- Heated table for a 300 mm wafer, at 400 °C in oxygen plasma; 200 a year.
- Datum: centre of the rim face; heights go toward the back, angles anticlockwise seen from the back.
- Wafer: may land 5 mm off centre, must settle within 3 mm, must not rock.
- Back plate: brazed on at height 28, 358 across there.
- Heating tube: 8.5 diameter, centre line at height 26, in rings of radius 110 and 152 with hairpins to two legs, 6.5 either side of centre at -20° and 160°. It needs firm contact.
- Two 3 mm probes: 7.5 from centre at 70° and 250°, tips at height 13.
- Three 3.8 mm lift pins: radius 95, at 60°, 180° and 300°, hanging by 60° cone heads of 5 to 7. Guide shanks of 7.9 reach down to height 13.
- Process ring: four slots at 0°, 90°, 180° and 270°, 3 wide, 4 deep, open outward from radius 164.

The face has to spread heat and resist plasma, so I mill it from 6061 plate, which conducts well and takes a hard anodised coat.

The pocket is 8 mm deep, 301 mm across at its floor and 316 at its mouth. It catches a wafer up to 8 mm off. At 400 °C the floor grows to 303.7 mm, so even a cold wafer with a rounded edge lies within about 2.1 mm of centre. Three steps of 0.02 mm, inside 232 mm diameter, leave it lying on its outer ring.

The heating tube's bed is U-shaped and 8.4 mm wide, a 0.1 mm press fit. Its flanks run 2 mm past the tube's middle, so they hold it before the back plate is on. Below the bed, 13.8 mm of metal evens out the heat.

The lift holes are 4.5 mm with a 7.5 mm, 60° countersink, so even a 7 mm head hangs 0.4 mm below the face. Behind them, 8 mm holes take the guides.

CAD program (FreeCAD, mm):

```python
"""Platen."""

from math import asin, atan, cos, degrees, hypot, radians, sin, sqrt, tan
import FreeCAD as App
import Part
from FreeCAD import Vector

PLATEN_D = 360
PLATEN_BACK_D = 357
PLATEN_T = 41
RIM_BREAK = 0.5
POCKET_D, POCKET_MOUTH_D, POCKET_DEPTH = 301, 316, 8  # wafer pocket 300; its wall of 47 degrees centres the wafer
RELIEF_DS, RELIEF_STEP = (232, 174, 142), 0.02  # the wafer lies on the outer ring and cannot rock
SLOTS, SLOT_W, SLOT_DEPTH, SLOT_FROM_R = 4, 3, 4, 164
LIFT_HOLES, LIFT_PCD, LIFT_START, LIFT_D = 3, 190, 60, 4.5
HEAD_SEAT_D, HEAD_SEAT_ANGLE = 7.5, 60  # a lift pin of 3.8 hangs here by a cone head of 5 to 7, below the wafer
BRAZE_Z = 28  # the brazed joint runs out at the side, where it is turned flush
BRAZE_D = PLATEN_D - (PLATEN_D - PLATEN_BACK_D) * BRAZE_Z / PLATEN_T
BED_D, BED_SINK = 8.4, 2  # the element's middle lies below the joint, so that the platen grips it before the back plate goes on
ELEMENT_Z = BRAZE_Z - BED_SINK
WELL_D = 3.2
WELL_Z = POCKET_DEPTH + 5
BUSH_SEAT_DEPTH = 8
BUSH_HOLE_D = 8
BUSH_L = 20
BUSH_Z = PLATEN_T - BUSH_SEAT_DEPTH
BUSH_HOLE_Z = BUSH_Z - BUSH_L - 0.5
BEND_R = 16
CLAMP_L = 16  # straight beside each tight bend
INNER_R, OUTER_R, RING_GAP, LEG_HEADING = 110, 152, 30, 75  # at 400 C the face is even within 4 K under a wafer, and 5 K bare
LEG_X = 6.5
TWIST = -20
PIN_LAP = 10
LAP_CLEAR = 13  # straight each side of the welded lap of cold pin and coil inside the heating tube; the lap must not be bent
PIN_FOOT = LAP_CLEAR + PIN_LAP
FOOT_L = PIN_FOOT + LAP_CLEAR
PROBE_Y = 7.5
UP = Vector(0, 0, 1)
TURNED = App.Rotation(UP, TWIST)
LEGS = [
    App.Placement(TURNED.multVec(Vector(side * LEG_X, 0, 0)), TURNED * App.Rotation(UP, 90 - side * (90 - LEG_HEADING)))
    for side in (-1, 1)
]
PROBES = [TURNED.multVec(Vector(0, side * PROBE_Y, 0)) for side in (-1, 1)]
LIFTS = [
    App.Rotation(UP, LIFT_START + i * 360 / LIFT_HOLES).multVec(Vector(LIFT_PCD / 2, 0, 0))
    for i in range(LIFT_HOLES)
]


def corner(reach, offset):
    """A bend between a ring and a line that crosses it: how far out along the line it lies, and the angle that it takes from the ring."""
    centre = hypot(reach, CLAMP_L)
    return sqrt(centre**2 - offset**2), degrees(asin(offset / centre) + atan(CLAMP_L / reach))


def element_run():
    """From leg bend to leg bend: a hairpin each side of the centre, then two rings. Straights are (length, 0), bends (radius, degrees to the left)."""
    heading, clamp, turn_r = radians(LEG_HEADING), (CLAMP_L, 0), (OUTER_R - INNER_R) / 2
    far, onto_inner = corner(INNER_R - BEND_R, LEG_X * sin(heading) + 3 * BEND_R)
    _, off_inner = corner(INNER_R + turn_r, RING_GAP / 2 + turn_r)
    half = [
        (FOOT_L, 0), (BEND_R, -180), (FOOT_L + BEND_R + LEG_X * cos(heading) + far, 0), (BEND_R, 90 + onto_inner), clamp,
        (INNER_R, 270 - LEG_HEADING - onto_inner - off_inner), clamp, (turn_r, -180), clamp,
    ]
    return [*half, (OUTER_R, 2 * off_inner - 360), *half[::-1]]


def element_plan(run_out=0):
    """The centre line of the rings, running on straight by run_out toward each leg."""
    way = LEGS[1].Rotation.multVec(Vector(1, 0, 0))
    at = LEGS[1].Base + way * (BEND_R - run_out)
    (first, _), *between, _ = element_run()
    edges = []
    for size, angle in [(first + run_out, 0), *between, (first + run_out, 0)]:
        if angle:
            left = Vector(-way.y, way.x, 0)
            centre = at + left * (size if angle > 0 else -size)
            middle = centre + App.Rotation(UP, angle / 2).multVec(at - centre)
            end = centre + App.Rotation(UP, angle).multVec(at - centre)
            edges.append(Part.Arc(at, middle, end).toShape())
            way = App.Rotation(UP, angle).multVec(way)
        else:
            end = at + way * size
            edges.append(Part.LineSegment(at, end).toShape())
        at = end
    return edges


def slot(length, width):
    """The outline of a slot along x about the origin, with length between the centres of its round ends."""
    x, r = length / 2, width / 2
    return Part.Wire([
        Part.LineSegment(Vector(-x, -r, 0), Vector(x, -r, 0)).toShape(),
        Part.Arc(Vector(x, -r, 0), Vector(x + r, 0, 0), Vector(x, r, 0)).toShape(),
        Part.LineSegment(Vector(x, r, 0), Vector(-x, r, 0)).toShape(),
        Part.Arc(Vector(-x, r, 0), Vector(-x - r, 0, 0), Vector(-x, -r, 0)).toShape(),
    ])


platen = Part.makeCone(PLATEN_D / 2, BRAZE_D / 2, BRAZE_Z)
platen = platen.makeChamfer(RIM_BREAK, [e for e in platen.Edges if e.BoundBox.ZMax < 0.01])
platen = platen.cut(Part.makeCone(POCKET_MOUTH_D / 2, POCKET_D / 2, POCKET_DEPTH))
for step, d in enumerate(RELIEF_DS, 1):
    platen = platen.cut(Part.makeCylinder(d / 2, POCKET_DEPTH + step * RELIEF_STEP))

for i in range(SLOTS):
    rim_slot = Part.Face(slot(PLATEN_D - 2 * SLOT_FROM_R - SLOT_W, SLOT_W)).extrude(Vector(0, 0, SLOT_DEPTH))
    rim_slot.translate(Vector(PLATEN_D / 2, 0, 0))
    rim_slot.rotate(Vector(0, 0, 0), UP, i * 360 / SLOTS)
    platen = platen.cut(rim_slot)

# U-shaped bed of the element
bed = Part.Wire(element_plan(BEND_R))
bed.translate(Vector(0, 0, BRAZE_Z))
profile = slot(2 * BED_SINK, BED_D)
profile.Placement = (
    App.Placement(Vector(0, 0, BRAZE_Z), App.Rotation())
    * LEGS[1]
    * App.Placement(Vector(0, 0, 0), App.Rotation(Vector(0, 1, 0), 90))
)
platen = platen.cut(bed.makePipeShell([profile], True, False))
for leg in LEGS:
    for end in (Part.makeCylinder(BED_D / 2, BED_D), Part.makeSphere(BED_D / 2)):
        end.Placement = App.Placement(Vector(0, 0, ELEMENT_Z), App.Rotation()) * leg
        platen = platen.cut(end)

for probe in PROBES:
    platen = platen.cut(Part.makeCylinder(WELL_D / 2, BRAZE_Z - WELL_Z, probe + Vector(0, 0, WELL_Z)))
for lift in LIFTS:
    platen = platen.cut(Part.makeCylinder(BUSH_HOLE_D / 2, BRAZE_Z - BUSH_HOLE_Z, lift + Vector(0, 0, BUSH_HOLE_Z)))

seat_z = POCKET_DEPTH + RELIEF_STEP
seat_depth = (HEAD_SEAT_D - LIFT_D) / 2 / tan(radians(HEAD_SEAT_ANGLE / 2))
for lift in LIFTS:
    foot = lift + Vector(0, 0, seat_z)
    platen = platen.cut(Part.makeCylinder(LIFT_D / 2, BRAZE_Z - seat_z, foot))
    platen = platen.cut(Part.makeCone(HEAD_SEAT_D / 2, LIFT_D / 2, seat_depth, foot))

result = platen
Part.show(result)
```
